Design the shaft for an undriven crane wheel that turns with it. Datum: the face the wheel's hub stands against; plus is outboard.

- Wheel: bore 100 H7, hub 95 mm long, keyway for a 28 x 16 x 80 key. It is pressed on inside a narrow girder, where no press reaches; allow 150 kN, and a way to get it off again.
- Bearings: 90 x 160 x 40, at -59 to -19 and 120 to 160, each held by a KM18 locknut (M90x2) with a tab washer. A loose 25 mm spacer sits between hub and outer bearing.
- A seal of 115 mm bore runs on the shaft from -17 to -5.
- Covers leave room from -89 to +184.

The rail loads the wheel with 77 kN at +66, and pushes its flange inboard with 8 kN at 200 mm radius. Dusty hall, greased bearings. 80 a year.

With the flange pushed, the inner bearing takes 41 kN and the outer 36. The moment under the wheel is 41 x 0.105 = 4.3 kN m, so the 100 mm seat sees 44 MPa. Turned, heat-treated 42CrMo4 leaves room for the press fit and key seat to raise that.

A 115 mm collar, 19 mm wide, does three jobs: the hub stops on one side, the inner bearing on the other, and the seal runs on its rim.

The wheel seat is ground to r6 and ends 2 mm inside the hub, so the spacer clamps the hub and not the shaft's step. The journals are 90 m6. Their relief grooves lie under the bearings, so the washers sit on the threads, where a slot takes their tabs.

Both ends have an M24 hole for a draw bar. The outer one pulls the shaft into the wheel, and the inner one pulls it out. The whole is 257 mm long.

The model, in build123d:

```python
"""Idle shaft."""

from math import radians, tan
from build123d import *

wheel_x = 685  # from the cart's middle to the face that the hub stands against
wheel_bore = 100
hub_length = 95
bearing_bore = 90
bearing_w = 40
journal_d = 90.02
wheel_seat_d = 100.06
collar_d = 115
collar_w = 19
spacer_w = 25
inner_bearing_x = wheel_x - collar_w - bearing_w
outer_bearing_x = wheel_x + hub_length + spacer_w
lead_in, relief_w, relief_d, shoulder_clear = 1.5, 4.15, 87, 2
thread_length = 19
shaft_tip = outer_bearing_x + bearing_w + thread_length - wheel_x
shaft_tail = inner_bearing_x - thread_length - wheel_x
outer_relief = outer_bearing_x + bearing_w - relief_w - wheel_x  # the reliefs lie under the bearings, so that the washers sit on the threads
inner_relief = inner_bearing_x + relief_w - wheel_x
draw_thread, draw_pitch, draw_depth, draw_drill = 24, 3, 48, 60
wheel_key = (28, 16, 80, 10, 6.4)
wheel_key_z = 47
tab_slot, tab_slot_zs = (10, 8, 36, 4, 0), (shaft_tail + 9, shaft_tip - 9)  # for the washers' tabs; it runs out of the thread's end
SUB = Mode.SUBTRACT


def section(points, rounds=None, plane=Plane.XZ):
    """A closed outline through points; rounds gives radii by a corner's number."""
    with BuildSketch() as outline:
        Polygon(*points, align=None)
        for k, radius in (rounds or {}).items():
            fillet(outline.vertices().sort_by_distance((*points[k], 0))[0], radius)
    return plane * outline.sketch


def blind_hole(d, pitch, thread, depth, at, way):
    """The room of a tapped hole: the thread, then the drill's further depth and point."""
    core = (d - pitch) / 2
    outline = [(0, 0), (d / 2, 0), (d / 2, thread), (core, thread), (core, depth), (0, depth + core * tan(radians(31)))]
    with BuildPart() as hole:
        revolve(section(outline), Axis.Z)
    return Plane(origin=at, z_dir=way) * hole.part


def key_seat(key, shaft_d, z):
    """The room of a key in a shaft along z, on its +x side."""
    width, height, length, depth, _ = key
    with BuildPart() as seat:
        with BuildSketch(Plane.YZ.offset(shaft_d / 2 - depth)):
            with Locations((0, z)):
                SlotOverall(length, width, rotation=90)
        extrude(amount=height)
    return seat.part


def draw_hole(z, way):
    """The room of the draw bar's thread in a shaft's end."""
    return blind_hole(draw_thread, draw_pitch, draw_depth, draw_drill, (0, 0, z), (0, 0, way))


def shaft_outer_half():
    """From the collar to the outer tip: wheel seat, journal, relief and locknut thread."""
    seat, journal, thread, step = wheel_seat_d / 2, journal_d / 2, bearing_bore / 2, hub_length - shoulder_clear
    return [(collar_d / 2, 0), (seat, 0), (seat, step - lead_in), (seat - lead_in, step), (journal, step), (journal, outer_relief),
            (relief_d / 2, outer_relief), (relief_d / 2, outer_relief + relief_w), (thread, outer_relief + relief_w),
            (thread, shaft_tip - lead_in), (thread - lead_in, shaft_tip), (0, shaft_tip)]


def shaft_inner_half():
    """From the inner locknut thread to the collar."""
    journal, thread = journal_d / 2, bearing_bore / 2
    return [(thread - lead_in, shaft_tail), (thread, shaft_tail + lead_in), (thread, inner_relief - relief_w), (relief_d / 2, inner_relief - relief_w),
            (relief_d / 2, inner_relief), (journal, inner_relief), (journal, -collar_w), (collar_d / 2 - lead_in, -collar_w), (collar_d / 2, lead_in - collar_w)]


with BuildPart() as shaft:
    revolve(section([(0, shaft_tail), *shaft_inner_half(), *shaft_outer_half()]), Axis.Z)
    add(key_seat(wheel_key, wheel_bore, wheel_key_z), mode=SUB)
    add([key_seat(tab_slot, bearing_bore, z) for z in tab_slot_zs], mode=SUB)
    add([draw_hole(shaft_tail, 1), draw_hole(shaft_tip, -1)], mode=SUB)

result = shaft.part
```
